A robot vacuum's corner brush is driven by a small motor through three gear stages standing on the chassis floor, and this lid covers the gears and carries the motor. From the robot's centre and the floor (x right, y forward), the chassis surface is at z 26; the brush gear, 26 mm across with a 3.3 mm bore open at z 30.7, turns at (105, 105), and two gears 21.7 mm across, with their tops at z 33.6 and z 36.7, turn on 2 mm pins fixed in the chassis at (88.2, 105) and (88.2, 91), which end at z 38.6. The 24.4 mm motor points down at (102.2, 91) with its face at z 38.6, a 6.2 mm centring boss, and two M2.5 threads 17 mm apart along y that take at most 3 mm of a 5 mm screw; pilot holes for 2.2 mm thread-forming screws wait at (90, 122.5) and (120.5, 88.5). The brush peaks at 0.2 N·m; 50,000 lids a year.

Gear centres must hold while the motor warms the lid, so I mould it in PA6-GF30. One piece locates the motor and the upper ends of both pins and of the brush gear. Their lower ends sit in the chassis, so errors between the two parts do add up: the pins' 14 mm spacing must agree within 0.05 mm in lid and chassis, as their holes give no more play.

The wall follows circles round the four shafts and stays at least 0.6 mm clear of the teeth. The sides are 1.8 mm thick and the roof 1.7 mm. Pads under the motor's screws bring the roof to 2.3 mm. A 5 mm screw then enters the motor by 2.7 mm, inside its 3 mm limit.

The pins fit 2.05 mm through holes with chamfered mouths, which find the pins as the lid comes down. A 3 mm stub reaches into the brush gear's bore and steadies it, as the brush pulls sideways.

Two ears, 2 mm thick, take the screws to the chassis. Everything opens downward, so the mould parts at the foot and needs no slides.

CAD program (OpenSCAD, mm):

```openscad
// Side gear lid.

$fn = 96;
eps = 0.01;

SKIN = 2.0;  // ears
CASE = 1.8;  // side walls
DRAFT = 0.6;
LEAD_IN = 0.4;  // chamfer at the mouth of a seat
SMALL_CLEAR = 2.4;

FLOOR_TOP = 26;
SIDE_BRUSH = [105, 105];
PINION = [14, 0.5];
FIRST = [[42, 0.5], [14, 0.5]];
SECOND = [[42, 0.5], [14, 0.6]];
BRUSH_GEAR = [42, 0.6];
SECOND_Z = [5, 7.5, 10.8];
THIRD_Z = [7.9, 10.6, 14.8];
GEAR_PIN = 2;
MOTOR_BOSS = 6.2;
MOTOR_SCREW = 8.5;
MOTOR_SEAT = 2.3;

function centres(a, b) = (a[0] + b[0]) * a[1] / 2;

GEARCASE_WALL = 1.7;
STAGES = [centres(PINION, FIRST[0]), centres(FIRST[1], SECOND[0])];
SIDE_Z = 38.6;  // the motor's face
SIDE_SECOND = [SIDE_BRUSH[0] - centres(SECOND[1], BRUSH_GEAR), SIDE_BRUSH[1]];
SIDE_FIRST = [SIDE_SECOND[0], SIDE_SECOND[1] - STAGES[1]];
SIDE_MOTOR = [SIDE_FIRST[0] + STAGES[0], SIDE_FIRST[1]];
SIDE_SCREWS = [[90, 122.5], [120.5, 88.5]];

MOTOR_HOLES = [[0, MOTOR_SCREW], [0, -MOTOR_SCREW]];

roof = SIDE_Z - GEARCASE_WALL;

// The outline round the gears and the motor, narrowing upwards by its draft.
module side_plan(z0, z1, grow = 0) {
    h = z1 - z0;
    hull()
        for (c = [[SIDE_BRUSH, 13.7], [SIDE_MOTOR, 11.7], [SIDE_FIRST, 11.7], [SIDE_SECOND, 11.7]])
            translate([c[0][0], c[0][1], z0])
                cylinder(h = h, r1 = c[1] + grow, r2 = c[1] + grow - h * tan(DRAFT));
}

module ear(at, inward) {
    translate([0, 0, FLOOR_TOP])
        linear_extrude(SKIN)
            hull() {
                translate(at) circle(3);
                translate(inward) circle(6);
            }
}

// A post that hangs from top and narrows downwards by its draft.
module post(d, at, top, bottom) {
    h = top - bottom;
    translate([at[0], at[1], bottom])
        cylinder(h = h + eps, d1 = d - 2 * h * tan(DRAFT), d2 = d);
}

module holes(points, d, z0, z1) {
    for (p = points)
        translate([p[0], p[1], z0 - eps])
            cylinder(h = z1 - z0 + 2 * eps, d = d);
}

// Chamfer at the mouth of a hole that goes up from z.
module lead_in(at, d, z) {
    translate([at[0], at[1], z - eps])
        cylinder(h = LEAD_IN + 0.1 + eps, r1 = d / 2 + LEAD_IN + eps, r2 = d / 2 - 0.1);
}

module lid() {
    motor_screws = [for (p = MOTOR_HOLES) SIDE_MOTOR + p];

    difference() {
        union() {
            difference() {
                union() {
                    side_plan(FLOOR_TOP, SIDE_Z, CASE);
                    ear(SIDE_SCREWS[0], SIDE_SECOND);
                    ear(SIDE_SCREWS[1], SIDE_MOTOR);
                }
                side_plan(FLOOR_TOP - eps, roof);
            }
            post(5.2, SIDE_BRUSH, roof, SIDE_Z - THIRD_Z[0] + 0.2);
            post(3, SIDE_BRUSH, SIDE_Z - THIRD_Z[0] + 0.2, FLOOR_TOP + 1);
            post(4.2, SIDE_SECOND, roof, SIDE_Z - SECOND_Z[0] + 0.2);
            for (p = motor_screws)
                translate([p[0], p[1], SIDE_Z - MOTOR_SEAT])
                    cylinder(h = roof - (SIDE_Z - MOTOR_SEAT) + eps, d = 5.6);
        }
        holes([SIDE_FIRST, SIDE_SECOND], GEAR_PIN + 0.05, FLOOR_TOP, SIDE_Z);
        lead_in(SIDE_FIRST, GEAR_PIN, roof);
        lead_in(SIDE_SECOND, GEAR_PIN, SIDE_Z - SECOND_Z[0] + 0.2);
        holes([SIDE_MOTOR], MOTOR_BOSS + 0.1, roof, SIDE_Z);
        holes(motor_screws, 2.8, SIDE_Z - MOTOR_SEAT, SIDE_Z);
        holes(SIDE_SCREWS, SMALL_CLEAR, FLOOR_TOP, FLOOR_TOP + SKIN);
    }
}

lid();
```
